- Closes one side of a camera head's gear housing and carries one end of its 25 mm tilt shaft.
- Datum: middle of the housing's lower edge, seen from outside; x right, z up; depth from the gasket face.
- Housing: 124 mm wide, 140 high, sloping above z 110 to 64 wide. M4 threads at (±54, 12) and (±52, 111); 4 mm dowels at (−40, 12) and (32, 12), standing 3.5 mm out.
- Shaft at (0, 104), with a 25 x 37 x 7 bearing and, outside it, a 25 x 35 x 7 seal.
- A tilting cheek passes 16.5 mm out. A 4 mm stop pin at (0, 130) must reach into it; the stop load is 140 N.
- Camera socket, 16 mm thread, at (47, 88); its 19 mm hexagon seals on the outer face.
- Inside, a bracket on two M3 screws with thread lock at (±30, 65) has its back 11 mm out from the gasket face.
- Rain, −20 to 60 °C. 50 yearly.

Bearing and seal lie one behind the other, 14 mm together, and the cheek passes at 16.5 mm. So the cover is 15 mm thick round the shaft. It is milled from 6061 from both sides. The bearing's seat is bored 7 mm deep from the inner face, tight on the outer ring, and opens into the seal's 35 mm bore.

Elsewhere metal comes off. At the four screws the face steps down to 8 mm, which sinks the cap heads out of the cheek's way. Inside, a 92 x 54 mm recess, 11 mm deep, holds the bracket. The bracket's threads run right through the cover, and the thread lock keeps the rain out of them.

The outer face steps from 14 to 13 mm at x 40, under the camera socket's hexagon, which on that step would stand 1 mm clear of most of its seat and let the rain in. So a flat 24 mm across is milled round (47, 88), down to the 13 mm level. The hexagon measures 22 mm over its corners, and seats on it all round.

The stop pin is pressed 8 mm deep, enough for 140 N on its short free end. The outline follows the housing, so the gasket is backed everywhere, and two dowel holes keep the shaft's bearings in line.

The model, in CadQuery:

```python
"""Far head cover: x as in the brief, y up (the brief's z), z outward from the gasket face."""

import cadquery as cq

CLEAR = {3: 3.4, 4: 4.5, 5: 5.5, 6: 6.6, 8: 9, 10: 11, 12: 13, 16: 17}  # clearance holes
BEARINGS = {"695": (5, 7.6, 13, 4), "6202": (15, 21.4, 35, 11), "6205": (25, 33.6, 52, 15), "6805": (25, 28.8, 37, 7)}  # ISO 15: bore, inner ring, outside, width
HEAD_SEAT = BEARINGS["6805"][2] - 0.02  # N7, for outer rings in aluminium
HEAD_X = 62
HEAD_H = 140
HEAD_SHOULDER = 110
HEAD_COVER_T = 15
TILT_Z = 104
HEAD_SCREWS, HEAD_DOWELS = [(-54, 12), (54, 12), (-52, 111), (52, 111)], [(-40, 12), (32, 12)]
SHIELD, SHIELD_T, COVER_RECESS, COVER_REBATE, COVER_PORTS = [(0, 42, 10), (36, 60, 6), (36, 122, 6), (22, 136, 6)], 1, 11, (40, 103, 7), [(-30, 65), (30, 65)]
FOOT_REBATE = (45, 22)
STOP_PIN_R = 26
STOP_PIN_D = 4
CAMERA_SOCKET = (-47, 88)  # seen from inside
SOCKET_FLAT = 24  # the socket's hexagon, 22 over its corners, seals on it


def rod(d, z0, z1, at=((0, 0),)):
    return cq.Workplane("XY", origin=(0, 0, z0)).pushPoints(at).circle(d / 2).extrude(z1 - z0)


def prism(points, z0, z1):
    """An extruded polygon; the third number at a point rounds that corner."""
    body = cq.Workplane("XY", origin=(0, 0, z0)).polyline([p[:2] for p in points]).close().extrude(z1 - z0)
    for x, y, radius in points:
        corner = cq.selectors.NearestToPointSelector((x, y, (z0 + z1) / 2))
        body = body.edges("|Z").edges(corner).fillet(radius)
    return body


def pad(width, length, radius, z0, z1, centre=(0, 0)):
    """A rectangle with round corners, extruded."""
    return (
        cq.Workplane("XY")
        .box(width, length, z1 - z0, centered=(True, True, False))
        .edges("|Z")
        .fillet(radius)
        .translate((*centre, z0))
    )


def head_outline():
    half = [(HEAD_X, 0, 5), (HEAD_X, HEAD_SHOULDER, 10), (HEAD_X - HEAD_H + HEAD_SHOULDER, HEAD_H, 20)]
    return half + [(-x, z, r) for x, z, r in half[::-1]]


def rebate_outlines(x, z0, z1):
    """A pair of rebates that run out at the cover's edges."""
    return [[(u, z0, 7), (u + 40, z0, 7), (u + 40, z1, 7), (u, z1, 7)] for u in (-x - 40, x)]


COVER_STEPS = {  # title: depth, and where it lies
    "margin": (2 * SHIELD_T, (COVER_REBATE[0], -10, HEAD_H)),
    "head rebate": (COVER_REBATE[2], (*COVER_REBATE[:2], HEAD_H + 3)),
    "foot rebate": (COVER_REBATE[2], (FOOT_REBATE[0], -18, FOOT_REBATE[1])),
}


def head_cover():
    """From the face that lies on the housing."""
    body = prism(head_outline(), 0, HEAD_COVER_T - SHIELD_T)
    body = body.union(prism(SHIELD + [(-u, v, r) for u, v, r in SHIELD[:0:-1]], 0, HEAD_COVER_T))
    for depth, where in COVER_STEPS.values():
        for rebate in rebate_outlines(*where):
            body = body.cut(prism(rebate, HEAD_COVER_T - depth, HEAD_COVER_T))
    body = (
        body.cut(rod(HEAD_SEAT, 0, 7, [(0, TILT_Z)]))
        .cut(rod(35, 0, HEAD_COVER_T, [(0, TILT_Z)]))
        .cut(pad(92, 54, 8, 0, COVER_RECESS, (0, 52)))
        .cut(rod(CLEAR[4], 0, HEAD_COVER_T, HEAD_SCREWS))
        .cut(rod(4.1, 0, 7, HEAD_DOWELS))
        .cut(rod(3, 0, HEAD_COVER_T, COVER_PORTS))
    )
    for d, depth in ((STOP_PIN_D, 8), (STOP_PIN_D - 0.2, 9)):
        body = body.cut(rod(d, HEAD_COVER_T - depth, HEAD_COVER_T, [(0, TILT_Z + STOP_PIN_R)]))
    return body


socket = [(-CAMERA_SOCKET[0], CAMERA_SOCKET[1])]
cover = (
    head_cover()
    .cut(rod(16, 0, HEAD_COVER_T, socket))
    .cut(rod(SOCKET_FLAT, HEAD_COVER_T - COVER_STEPS["margin"][0], HEAD_COVER_T, socket))  # level with the margin
)

result = cover
```
